Sixty drones a year need a tray for the flight controller, two receivers and a radio, about 0.27 kg together at up to 3 g, which lifts out as one unit through a hatch that narrows from 176 to 132 mm toward the rear. It lies between two bulkheads whose faces are 164 mm apart; from the front face, tapping screws of 2.9 mm hold it at 6.5 mm (±31 and ±49 mm from the centre line) and at 157.5 mm (±9 mm). The controller floats on four rubber dampers with 7 mm necks, grooved for a 3 mm wall, at 18.5 and 94.5 mm, ±33 mm out, and M3 screws hold the radio underneath at 56.5 mm (±35 mm), one receiver at 128.5 mm (24 and 52 mm to port) and the other 33 mm to starboard at 113.5 and 143.5 mm.

The dampers settle the thickness: their necks button into a 3 mm wall. Plywood of 3 mm, cut on the laser and varnished, does that and is light and stiff.

The plate is 162 mm long, so it has 1 mm free at either bulkhead, and 120 mm wide, so it passes the narrow end of the hatch with about 6 mm each side. The damper holes are 7.1 mm and all screw holes 3.3 mm.

A window of 44 x 84 mm opens the middle, between the dampers. The most heavily bent section is there, beside the radio's screws, with about 69 mm of wood left. If all the load stood in mid-span, 7.9 N at 3 g over 151 mm would give 298 N mm on 104 mm³, under 3 MPa. All six fixing screws are driven from above, so the tray comes out with its boxes on it.

The model, in FreeCAD:

```python
"""Avionics tray. It carries the flight controller and two receivers, and the radio underneath.

x runs to port from the centre line and y aft; the front bulkhead's face is at y = 431.5, and the tray's underside at z = 0.
"""

import FreeCAD as App
import Part
from FreeCAD import Vector

PLY = 3
DECK_Z, DECK_W, POWER_DECK_Z = 350, 65, 314  # height of the tray's underside in the aircraft; a half width, 5 more than this tray's; a height that only the bulkheads' windows use
BULKHEADS = [(-380, [(66, 262, 402, 28)]),
             (-102, [(78, 245, 314, 20), (72, DECK_Z, 404, 2)]),
             (135, [(84, 208, POWER_DECK_Z, 36), (68, DECK_Z, 402, 2)]),
             (275, [(78, 100, POWER_DECK_Z, 12), (100, 100, 217, 2), (68, DECK_Z, 402, 2)]),
             (430, [(76, 255, POWER_DECK_Z, 28), (68, DECK_Z, 392, 2)]),
             (597, [(55, 295, 335, 18), (44, DECK_Z, 368, 2)])]
TRAY_SCREW_X = 9
TRAY_SCREW_Y = 8
DAMPER_NECK = 7
FC_Y, FC_DAMPERS = 488, [(x, y) for x in (-33, 33) for y in (-38, 38)]
BOXES = {"contactor": (60, 64, 30, 48), "fuse": (30, 64, 22, 48), "block": (50, 30, 22, 18), "radio": (60, 90, 20, 70), "receiver": (22, 40, 12, 28),
         "controller": (44, 82, 28, 60), "airspeed": (24, 30, 12, 18), "driver": (44, 30, 12, 18), "satellite": (50, 50, 14, 30),
         "socket": (26, 58, 22, 12), "monitor": (30, 40, 16, 24), "control fuse": (16, 44, 14, 28), "fuse block": (50, 66, 22, 48)}
ON_AVIONICS_TRAY = [("receiver", 38, 560, 90), ("satellite", -33, 560, 0)]


def span(middle, size):
    return middle - size / 2, middle + size / 2


def window(u, v, radius):
    """A rectangle between the given limits, as thick as the ply, with round corners."""
    box = Part.makeBox(u[1] - u[0], v[1] - v[0], PLY, Vector(u[0], v[0], 0))
    return box.makeFillet(radius, [e for e in box.Edges if abs(e.CenterOfMass.z - PLY / 2) < 1e-6])


def hole(d, *places):
    """Round holes, as cylinders to cut."""
    return [Part.makeCylinder(d / 2, PLY, Vector(x, y, 0)) for x, y in places]


def point(place, at):
    """Where a point of a placed piece lies."""
    return place.multVec(Vector(*at))


def box_holes(kind):
    return [(0, y) for y in span(0, BOXES[kind][3])]


BULKHEAD_Y = [y for y, _ in BULKHEADS]


def box_place(x, y, turn):
    return App.Placement(Vector(x, y, 0), App.Rotation(Vector(0, 0, 1), turn))


def box_screws(boxes):
    return [tuple(point(box_place(*at), hole_at))[:2] for kind, *at in boxes for hole_at in box_holes(kind)]


TRAY_BLOCKS = [App.Placement(Vector(x, BULKHEAD_Y[k] + side * TRAY_SCREW_Y, DECK_Z), App.Rotation())
               for x, k, side in ((0, 1, -1), (40, 4, 1), (-40, 4, 1), (0, 5, -1))]
TRAY_SCREWS = [(-TRAY_SCREW_X, 0), (TRAY_SCREW_X, 0)]


def tray_holes(blocks):
    return [tuple(point(at, screw))[:2] for at in blocks for screw in TRAY_SCREWS]


tray = window(span(0, 2 * DECK_W - 10), (BULKHEAD_Y[4] + PLY / 2 + 1, BULKHEAD_Y[5] - PLY / 2 - 1), 4)
tray = tray.cut([
    *hole(3.3, *box_screws([*ON_AVIONICS_TRAY, ("radio", 0, FC_Y, 90)]), *tray_holes(TRAY_BLOCKS[1:])),
    *hole(DAMPER_NECK + 0.1, *((x, FC_Y + y) for x, y in FC_DAMPERS)),
    window(span(0, 44), span(FC_Y, 84), 8),
])

result = tray
Part.show(result)
```
